Job: the rolling surface of the return idlers under a conveyor belt. Four go into each machine, 100 a year.

The belt is 610 wide and its face runs 40 mm from the idler's axis. The hardest-worked idler turns the belt through 72 degrees at 1,000 N of tension, which loads it with 1,180 N. Speed is about 100 rpm.

A bearing cap closes each end. Its spigot is 75.06 mm in diameter and 19 long, and its rim seats against your end face. These seats are at ±318 from the middle. The bearings sit inside the caps, centred at ±316. The caps have to stay put without screws and keep both bearings in line. Splashes of water and solvent reach the idler.

I start from precision steel tube 80 × 3, whose outside needs no turning. With 1,180 N spread along 632 mm between bearings, the bending moment is 93 N·m. The tube's section modulus is 13.5 cm³, so the stress is 7 MPa and the sag about 0.03 mm. A thinner wall would carry the belt, but it would leave little metal around the cap seats.

The tube is faced to 636 mm, and each end is bored to 75. That takes 0.5 mm off the wall and replaces the drawn bore with a true seat. The caps go in 0.06 mm tight, so friction holds them. Each seat is 24 deep for a 19 mm spigot: the cap always stops on its rim, never on the bottom of the bore. A 0.5 mm chamfer leads it in.

Zinc plating protects the S235 against splashes.

The model, in CadQuery:

```python
"""Idler shell."""

import cadquery as cq

IDLER_D = 80
IDLER_WALL = 3
IDLER_L = 636
CAP_L = 24
IDLER_SEAT = IDLER_D - 2 * IDLER_WALL + 1


def turned(profile):
    """A profile of (radius, z), revolved about z."""
    return cq.Workplane("XZ").polyline(profile).close().revolve(360, (0, 0), (0, 1))


def idler_shell_profile():
    r, z, bore, seat = IDLER_D / 2, IDLER_L / 2, IDLER_D / 2 - IDLER_WALL, IDLER_SEAT / 2
    half = [(r, z), (seat + 0.5, z), (seat, z - 0.5), (seat, z - CAP_L), (bore, z - CAP_L)]
    return half + [(u, -v) for u, v in reversed(half)]


result = turned(idler_shell_profile())
```
